- Side plate that closes an inkjet cartridge's holder, so the cartridge is guided on both sides.
- Datum: x = 0 at the joint, positive toward the cartridge; y = 0 at the holder's rear, forward negative; z = 0 at its underside.
- Holder: 120 high, 77 deep; above z = 70 its sides end at y = -39.5. M3 threads at (y, z) = (-3.75, 64), (-3.75, 84), (-70, 5.5). Its walls touch the joint at the back, below z = 11 in front, and at y = -26 to -23.5 above z = 100.
- Cartridge: side face at x = 0.9, rocked in from the front.
- Circuit board behind y = -11.6: edge at x = 0.3.
- Latch: 3 mm pin at (-29.5, 99). Its sprung nub reaches x = -0.1, 7 mm from the pin, straight ahead when shut and 78° higher when open.
- A spring pulls on a 3 mm pin at (-25, 21); its coil starts at x = -4.7.
- 300 a year.

The joint face must lie flat on the holder, while the cartridge wants a guide nearer than that. I mill a 4.5 mm plate in 6061 with a land standing 0.7 mm proud, which leaves 0.2 mm beside the cartridge. The thickness keeps the outside just clear of the spring.

The land starts at y = -13.5, since it would foul the board's edge further back, and it steps round the holder's walls. Along the front its edge is bevelled 1.5 mm deep at 30°, so a cartridge put in slightly askew slides home.

Two conical dimples, 7 mm from the latch's pivot and 78° apart, catch the nub shut and open. Their flanks have the bevel's angle.

The pivot hole is 3.1 mm, an easy slip, so the plate goes on over a pin already fixed in the holder. Three countersunk screws hold it. Outline and holes are cut from outside, then the land side is milled.

The model, in CadQuery:

```python
"""Cheek."""

import math
import cadquery as cq

CLEAR = {3: 3.4, 4: 4.5, 5: 5.5}  # clearance holes
SUNK_HEAD = 5.6
MOUTH = 3.8
HOLDER_DEPTH = 77
HOLDER_HEIGHT = 120
CHEEK = 4.5
BACK_WALL = 7.5
TOE = 11
CHEEK_FRONT = -39.5
CHEEK_NOSE = [(CHEEK_FRONT, 70.5, 6), (-50, 66, 6), (-70, 36, 6), (-HOLDER_DEPTH, 33, 3)]
HOLDER_SIDE = [(0, 0), (0, HOLDER_HEIGHT), (CHEEK_FRONT, HOLDER_HEIGHT, 1), *CHEEK_NOSE, (-HOLDER_DEPTH, 0)]
FRONT_WALL_YS = (-26, -23.5)
LAND, LAND_CLEAR, LAND_ZS = 0.7, 6, (TOE + 0.5, 92)  # raised inside each cheek, clear of the board, they guide the cartridge
BEVEL, BEVEL_DEPTH, BEVEL_OUT, BEVEL_ZS = 30, 1.5, 0.4, (17, 90)  # the bay's lead-in; its flank runs on so far outside the cheek's edge
CHEEK_SCREWS = [(-BACK_WALL / 2, 64), (-BACK_WALL / 2, 84), (-70, TOE / 2)]
PIVOT = (-29.5, 99)
PIVOT_SLIP = 3.1
LATCH_OPEN = 78
NUB_AT, NUB_TIP, NUB_DEPTH = 7, 0.8, 0.8  # its nub drops into a dimple of the cheek, shut and open; the flanks lie at BEVEL
SPRING_PIN = (-25, 21)
SPRING_PIN_HOLE = 2.95
LEFT = (-1, 0, 0)


def side(x):
    """A workplane with y and z as its axes."""
    return cq.Workplane("YZ", origin=(x, 0, 0))


def outline(*corners):
    """A polygon as a sketch; a third number rounds that corner."""
    points = [c[:2] for c in corners]
    sketch = cq.Sketch().polygon([*points, points[0]])
    for u, v, radius in (c for c in corners if len(c) == 3):
        sketch = sketch.reset().vertices(cq.NearestToPointSelector((u, v, 0))).fillet(radius)
    return sketch.reset()


def holes(body, points, d, sink):
    """Countersunk holes through the body from the cheek's outer face."""
    outside = cq.Workplane("ZY", origin=(-CHEEK, 0, 0))
    return body.copyWorkplane(outside).pushPoints([(z, y) for y, z in points]).cskHole(d, sink, 90)


BEVEL_RUN = 1 / math.tan(math.radians(BEVEL))
BEVEL_POINT, DIMPLE = BEVEL_DEPTH + BEVEL_OUT / BEVEL_RUN, NUB_DEPTH + NUB_TIP / 2 / BEVEL_RUN  # how deep their cones' points lie
DIMPLES = [(PIVOT[0] - NUB_AT * math.cos(turn), PIVOT[1] + NUB_AT * math.sin(turn)) for turn in (0, math.radians(LATCH_OPEN))]


def bevel_line(x):
    """Runs just outside a cheek's front edge, in the plane of its land at x."""
    low, high = BEVEL_ZS
    nose = outline((0, high), (CHEEK_FRONT, high), *CHEEK_NOSE, (-HOLDER_DEPTH, low), (0, low))
    around = nose.faces().val().outerWire().offset2D(BEVEL_OUT, "intersection")[0]
    front = [edge for edge in around.Edges() if edge.BoundingBox().xmax < CHEEK_FRONT]
    return cq.Wire.assembleEdges(front).moved(side(x).plane.location)


def bevel_and_dimples(body, x, way):
    """The cartridge's lead-in, with its run-outs, and the latch's two dimples in a land at x; way points into the metal."""
    line = bevel_line(x)
    ends = [line.startPoint(), line.endPoint()]
    foot = min(ends, key=lambda p: p.z)
    flank = (
        cq.Workplane("XY", origin=foot.toTuple())
        .polyline([(0, 0), (way[0] * BEVEL_POINT, 0), (0, BEVEL_POINT * BEVEL_RUN)])
        .close()
        .sweep(line, transition="transformed")
    )
    body = body.cut(flank)
    for points, depth in ((ends, BEVEL_POINT), ([cq.Vector(x, *p) for p in DIMPLES], DIMPLE)):
        for p in points:
            body = body.cut(cq.Workplane(obj=cq.Solid.makeCone(depth * BEVEL_RUN, 0, depth, p, cq.Vector(*way))))
    return body


CHEEK_LAND = [*((-BACK_WALL - LAND_CLEAR, z) for z in LAND_ZS), (FRONT_WALL_YS[0] - 0.5, LAND_ZS[1], LAND_CLEAR), (FRONT_WALL_YS[0] - 0.5, HOLDER_HEIGHT),
              (-HOLDER_DEPTH, HOLDER_HEIGHT), (-HOLDER_DEPTH, LAND_ZS[0])]

land = (
    side(0).placeSketch(outline(*HOLDER_SIDE)).extrude(LAND)
    .intersect(side(0).placeSketch(outline(*CHEEK_LAND)).extrude(LAND))
)
cheek = side(0).placeSketch(outline(*HOLDER_SIDE)).extrude(-CHEEK).union(land)
cheek = bevel_and_dimples(cheek, LAND, LEFT)
cheek = holes(cheek, CHEEK_SCREWS, CLEAR[3], SUNK_HEAD)
cheek = holes(cheek, [PIVOT], PIVOT_SLIP, MOUTH)
cheek = holes(cheek, [SPRING_PIN], SPRING_PIN_HOLE, MOUTH)

result = cheek
```
